- Front leg of a weight bench: it joins the front foot plate to the front end of the sloping spine.
- Datum: centre of the leg's lower end, on top of the foot plate. The plate is level and its centre lies 35 mm ahead.
- The leg's axis meets the spine's 280 mm behind and 334 mm above the datum. The spine is a rectangular tube, 50 mm deep and 70 mm wide with 2.5 mm walls, and falls 20 degrees towards the rear.
- Pairs of side plates are welded to the leg near its foot and at its top; their inner faces are 70 mm apart.
- Worst bending load: 3.3 kN upward at the foot plate's centre.
- Indoors, with sweat and daily wiping.
- 2,000 a year, from a tube-welding shop.

The two end points put the leg at 50 degrees to the floor and make it 436 mm long on its axis. I use the spine's own 50 x 70 x 2.5 tube in S235. Equal sections meet edge to edge in a mitre, and the 70 mm width lets the side plates lie flat on both tubes.

The load acts 315 mm ahead of the joint, which gives 3.3 kN × 0.315 = 1,040 Nm. The section modulus is about 9,000 mm³, so the leg bends at about 115 MPa, half of yield.

The whole piece is two saw cuts: 40 degrees from square at the foot, so that it stands flat on its plate, and 35 degrees at the top, which halves the 70 degree turn into the spine. There are no holes, as everything is welded on. Powder coat goes on after welding.

The model, in CadQuery:

```python
"""Leg, laid along x from the datum; in place x climbs 50 degrees towards the rear."""

from math import cos, radians, sin, tan
import cadquery as cq

WALL = 2.5
CORNER = 5
PLATE = 5
MAIN = (50, 70)
HINGE_Z, SPINE_ANGLE, SPINE_DROP, LEG_ANGLE, LEG_Y = 402, 20, 60, 50, -283

# The backrest's hinge lies HINGE_Z above the floor and SPINE_DROP square above the spine's axis; LEG_Y counts from it.
# FOOT is the leg's foot, measured square to the spine from that hinge
FOOT = LEG_Y * sin(radians(SPINE_ANGLE)) + (PLATE - HINGE_Z) * cos(radians(SPINE_ANGLE))
MITRE = (LEG_ANGLE + SPINE_ANGLE) / 2
LEG_L = (-SPINE_DROP - FOOT) / sin(radians(2 * MITRE))


def bar(width, height, corner, start, length):
    """A solid bar along x with rounded long edges."""
    return (
        cq.Workplane("YZ", origin=(start, 0, 0))
        .rect(width, height)
        .extrude(length)
        .edges("|X")
        .fillet(corner)
    )


size = MAIN
start = 0
end = LEG_L
mitres = (LEG_ANGLE - 90, MITRE)

a, b = (size[0] * tan(radians(m)) for m in mitres)
x0, length = start - size[0], end - start + 2 * size[0]

outer = bar(size[0], size[1], CORNER, x0, length)
bore = bar(size[0] - 2 * WALL, size[1] - 2 * WALL, CORNER - WALL, x0, length)

# side view between the two mitre cuts
profile = (
    cq.Workplane("XY")
    .polyline([(start - a, -size[0]), (end - b, -size[0]), (end + b, size[0]), (start + a, size[0])])
    .close()
    .extrude(size[1], both=True)
)

result = outer.cut(bore).intersect(profile)
```
